- Holds the wash buffer for twenty plates, each washed three times: 1,728 mL, plus priming. 2 L are to fit below the neck.
- It stands on the bench behind the washer, and the user carries it to refill and rinse it.
- Datum: the bottle's upright axis at the bench. The washer's rear wall is 76 mm in front of it. The side of a round waste bottle comes within 66.2 mm, at the rear left. A shelf hangs at 400 mm.
- Cap: screw thread 89 mm across, pitch 4.23 mm, 6.5 mm long. Its flat ceiling seats on the rim.
- A 12 mm intake filter hangs from the cap and ends 208.5 mm below the rim. It should come close to the floor without standing on it.
- The cap is vented, so there is no pressure or vacuum.
- Salt buffer, dilute disinfectant; ethanol on the outside.
- Yearly need: 1,500.

Capacity and the neighbouring bottle set the shape. A round body 129 mm across stays 1.7 mm clear of the waste bottle. Inside its 3 mm wall it has 119 cm² of area, so 2 L stand about 2,000 / 119 = 17 cm high, below the neck.

The bottle is 215.5 mm tall. The middle of its floor lies 210.5 mm below the rim, which leaves 2 mm under the intake filter.

A hollow body with a narrower neck can't be drawn off a solid core, so it is extrusion blown. HDPE blows well, withstands buffer, disinfectant and ethanol, and doesn't shatter if a full bottle is dropped. The corners are rounded, 12 mm at the base and 26 mm at the shoulder, because the blown wall thins in sharp ones.

On a flat base the bottle would rock on the seam where the mould pinches the blown tube shut. So the middle 90 mm of the base rises by 2 mm, leaving a ring to stand on, with a gap 11.6 mm wide and 1.5 mm high where the seam crosses it. Both are shallow and sloped, so that the soft HDPE slips off the mould halves as they open. The rise also sets the height: in a bottle of 213.5 mm the middle of the floor would lie 208.5 mm below the rim, and the filter would stand on it.

The neck is 89 mm outside and 83 mm inside at the rim, wide enough to pour into. The mould halves form its coarse thread, a turn and a half.

The model, in FreeCAD:

```python
"""Supply bottle."""

import math

import FreeCAD as App
import Part
from FreeCAD import Vector

SUPPLY_TOP = 215.5
SUPPLY_WALL = 3
NECK_D = 89
SEAM_GAP = (12, 1.5)  # radius and height of the gap in the ring it stands on
SUPPLY_FORM = [(0, 2, 0), (45, 2, 4), (49, 0, 4), (64.5, 0, 12), (64.5, 178, 26), (43, 190, 4), (43, 196, 0.5), (46, 199, 1), (NECK_D / 2, 201, 0.5), (NECK_D / 2, SUPPLY_TOP, 0)]


def bottle_form(outline):
    """A bottle's profile as a face, run on past the axis by 20 and its neck by 10."""
    r, top, _ = outline[-1]
    start = Vector(-20, 0, outline[0][1])
    points = [start] + [Vector(x, 0, z) for x, z, _ in outline[1:-1]] + [Vector(r, 0, top + 10)]
    edges = []
    last = start
    for i, (_, _, corner) in enumerate(outline[1:-1], 1):
        p = points[i]
        back = (points[i - 1] - p).normalize()
        ahead = (points[i + 1] - p).normalize()
        half_angle = back.getAngle(ahead) / 2
        reach = corner / math.tan(half_angle)
        arc_start = p + back * reach
        arc_end = p + ahead * reach
        arc_mid = p + (back + ahead).normalize() * (corner / math.sin(half_angle) - corner)
        edges.append(Part.LineSegment(last, arc_start).toShape())
        edges.append(Part.Arc(arc_start, arc_mid, arc_end).toShape())
        last = arc_end
    for p in (points[-1], Vector(-20, 0, top + 10), start):
        edges.append(Part.LineSegment(last, p).toShape())
        last = p
    return Part.Face(Part.Wire(edges))


def seam_gap(wall=0):
    """A round hollow across the base, clear of the pinched seam; with a wall, its form inside the bottle."""
    r, high = SEAM_GAP
    return Part.makeCylinder(r + wall, 200, Vector(0, -100, high - r), Vector(0, 1, 0))


outline = SUPPLY_FORM
wall = SUPPLY_WALL

form = bottle_form(outline)
room = form.makeOffset2D(-wall)

# bottle and room, each turned from its section on one side of the axis, up to the top of the neck
half = Part.makeBox(100, 2, outline[-1][1] + 1, Vector(0, -1, -1))
outside, inside = [face.common(half).Faces[0].revolve(Vector(0, 0, 0), Vector(0, 0, 1), 360) for face in (form, room)]

# the ring is lifted where the seam crosses it, and the wall follows inside
bottle = outside.cut(seam_gap()).cut(inside.cut(seam_gap(wall))).Solids[0]

result = bottle
Part.show(result)
```
